Two press-fit diodes (knurl 15.9 mm, can 5 mm high) rectify our alternator's 83 A. This part cools them and is itself the positive pole. At about 1 V they give off 83 W, in air of up to 75 °C drawn in through slots in the rear wall.

Radii are from the shaft's axis, angles from the part's middle line, depths from the wall's inside.

- It hangs on two square-necked studs at radius 42.5 mm: M6, the output, at 78° anticlockwise seen from the rear, and M5 at 78° clockwise. Nuts on insulating bushes hold it at a depth of 9.8 mm, where a plastic block also supports its middle.
- The stator's wiring starts at 32.7 mm.
- Bosses on the side wall reach in to radius 50.5 mm, and beyond 85° to 48.5 mm. A bearing 32 mm across must pass through the middle.
- Thyristor sinks, 29.4 mm radially by 44 mm across, are centred at radius 33 mm, 127° to each side.
- A thermal switch needs an M4 thread on the stator's side, midway between the diodes.

We need 20,000 yearly.

Heat and current both have to leave the diodes, and A380 conducts both well enough. Die casting forms the many fins in one shot. The die parts half way up the 20 mm height, so the fins taper both ways and stay thin, 1.6 mm at most.

A curved spine at radius 36 mm joins diodes and studs. Its section is about 65 mm², so 83 A makes only 1.3 A/mm².

Twenty-five fins point outward and thirteen inward. The inner ones stand twice as far apart in angle; at the outer pitch they would all but touch at their tips, which end 17.5 mm from the axis to let the bearing pass.

Each diode is pressed into a tube bored to 15.8 mm, a grip of 0.1 mm. It sits 9.5 mm deep, near mid-height, from where the heat spreads both ways.

Square holes in the legs hold the studs' necks, so these don't turn when the battery cable is nutted on. The switch's thread is in a boss on the spine between the diodes, where it feels the heat of both.

CAD program (build123d, mm):

```python
"""Rectifier heat sink. z = 0 is its face toward the stator, at a depth of 29.8 mm; z points to the rear wall, and x lies along the middle line."""

from functools import cache
from itertools import pairwise
from math import cos, radians, sin, tan
from build123d import *

DRAFT = 1
CORE_DRAFT = 1.5
STOCK = 0.5  # left on the castings where they are machined
BODY_R = 57.6
ROOM_R = BODY_R - 2.3
EDGE_R = 0.8
LEAD_IN = 0.3  # chamfer at the mouths of machined holes
TERMINAL_R = 42.5
INNER_SPREAD = 16
OUTER_SPREAD = 78
NECK_PLAY = 0.6
SINK_R, SINK_H, SINK_SPINE_T, SINK_LEG_D, SINK_BOSS_D, SINK_SWITCH_D = 36, 20, 3.5, 14.5, 20.5, 8.5
SINK_FINS, SINK_FIN_PITCH, SINK_FIN_IN, SINK_FIN_OUT = 13, 10.5, 17.5, 49  # inside the spine; outside it they are twice as close
SINK_FIN_T = 1.6  # at the parting, half way up
SWITCH_TAP_DEPTH, SWITCH_DRILL_DEPTH = 8, 10
DIODE_HOLE = 15.8
DIODE_SPREAD, DIODE_SEAT = 3.5 * SINK_FIN_PITCH, 9.5  # deep in its tube, from where the heat spreads both ways
PITCH = {3: 0.5, 4: 0.7, 5: 0.8, 6: 1, 8: 1.25, 10: 1.5, 14: 1.5}


def polar(r, angle):
    return r * cos(radians(angle)), r * sin(radians(angle))


def slope(angle):
    return tan(radians(angle))


def level(z):
    return Plane.XY.offset(z)


def outline(points, plane=Plane.XZ):
    """A closed outline, by default (radius, z) for a revolve. A third number rounds that corner."""
    with BuildSketch(plane) as sketch:
        with BuildLine():
            Polyline(*[p[:2] for p in points], close=True)
        make_face()
        for p in points:
            if len(p) == 3:
                fillet(sketch.vertices().sort_by_distance((*p[:2], 0))[0], p[2])
    return sketch.sketch


def to_axis(profile):
    """A turned profile, closed along the axis."""
    return outline([(0, profile[0][1]), *profile, (0, profile[-1][1])])


def sharp_corners(sketch):
    rims = [face.outer_wire().order_edges() for face in sketch.faces()]
    return [sketch.vertices().sort_by_distance(b @ 0)[0] for rim in rims for a, b in pairwise([rim[-1], *rim]) if (a % 1).dot(b % 0) < 0.95]


UP = (Align.CENTER, Align.CENTER, Align.MIN)


def hanging(sketch, z, depth, draft):
    """A drafted boss or rib that hangs down from the level z."""
    with BuildPart() as part:
        extrude(sketch, depth, taper=draft)
        mirror(about=level(z / 2), mode=Mode.REPLACE)
    return part.part


def core_pins(reach, angles, d, z0, z1, draft=CORE_DRAFT, blind=False):
    """Cored holes, d across at z0, that narrow toward z1."""
    tip = (d / 2 - abs(z1 - z0) * slope(draft), z1)
    pin = to_axis([(d / 2, z0), (*tip, EDGE_R) if blind else tip])
    with BuildPart() as part:
        with Locations([polar(reach, a) for a in angles]):
            add(revolve(pin, Axis.Z, mode=Mode.PRIVATE))
    return part.part


def countersink(d):
    """The lead-in of a hole that runs up from z = 0."""
    with BuildPart() as part:
        Cone(d / 2 + LEAD_IN, d / 2, LEAD_IN, align=UP)
    return part.part


STUD_SPREADS = (INNER_SPREAD, -INNER_SPREAD, -OUTER_SPREAD, OUTER_SPREAD)  # two studs on the plastic block, not in this part; then this part's M5 and M6
SIDES = (-1, 1)
SINK_STUDS = {thread: Location(polar(TERMINAL_R, a), a) for thread, a in zip((5, 6), STUD_SPREADS[2:])}
DIODE_PLACES = [polar(SINK_R, -s * DIODE_SPREAD) for s in SIDES]


def neck_hole(thread):
    """For the square neck of a bolt to DIN 603."""
    with BuildSketch() as sketch:
        RectangleRounded(thread + NECK_PLAY, thread + NECK_PLAY, EDGE_R)
    return sketch.sketch


def sink_profile():
    """At the parting: a finned spine that joins a tube for each diode, a leg for each stud and a boss for the thermal switch."""
    span = (SINK_FINS - 1) * SINK_FIN_PITCH
    with BuildSketch(level(SINK_H / 2)) as sketch:
        SlotArc(Edge.make_circle(SINK_R, start_angle=-OUTER_SPREAD, end_angle=OUTER_SPREAD), SINK_SPINE_T)
        for places, d in ((DIODE_PLACES, SINK_BOSS_D), (SINK_STUDS.values(), SINK_LEG_D), ([(SINK_R, 0)], SINK_SWITCH_D)):
            with Locations(*places):
                Circle(d / 2)
        for tip, count in ((SINK_FIN_IN, SINK_FINS), (SINK_FIN_OUT, 2 * SINK_FINS - 1)):
            with PolarLocations((SINK_R + tip) / 2, count, -span / 2, span, endpoint=True):
                SlotOverall(abs(tip - SINK_R), SINK_FIN_T)
        fillet(sharp_corners(sketch), EDGE_R)
    return sketch.sketch


@cache
def sink_casting():
    half = SINK_H / 2 + STOCK
    with BuildPart() as part:
        extrude(sink_profile(), half)
        draft(part.faces().filter_by(Plane.XY, reverse=True), level(SINK_H / 2), CORE_DRAFT)
        add(core_pins(SINK_R, [s * DIODE_SPREAD for s in SIDES], DIODE_HOLE - 2 * STOCK, SINK_H + STOCK, SINK_H / 2), mode=Mode.SUBTRACT)
        add([hanging(place * neck_hole(thread), SINK_H + STOCK, half, DRAFT) for thread, place in SINK_STUDS.items()], mode=Mode.SUBTRACT)
        add(core_pins(SINK_R, [0], 4 - PITCH[4] - 0.3, SINK_H + STOCK, SINK_H / 2, DRAFT), mode=Mode.SUBTRACT)
        mirror(about=level(SINK_H / 2))
    return part.part


with BuildPart() as part:
    add(sink_casting())
    Cylinder(ROOM_R, SINK_H, align=UP, mode=Mode.INTERSECT)
    with Locations(DIODE_PLACES):
        Cylinder(DIODE_HOLE / 2, DIODE_SEAT, align=UP, mode=Mode.SUBTRACT)
        add(countersink(DIODE_HOLE), mode=Mode.SUBTRACT)
    with Locations((SINK_R, 0)):
        Cylinder(4 / 2, SWITCH_TAP_DEPTH, align=UP, mode=Mode.SUBTRACT)
        Cylinder((4 - PITCH[4]) / 2, SWITCH_DRILL_DEPTH, align=UP, mode=Mode.SUBTRACT)

result = part.part
```
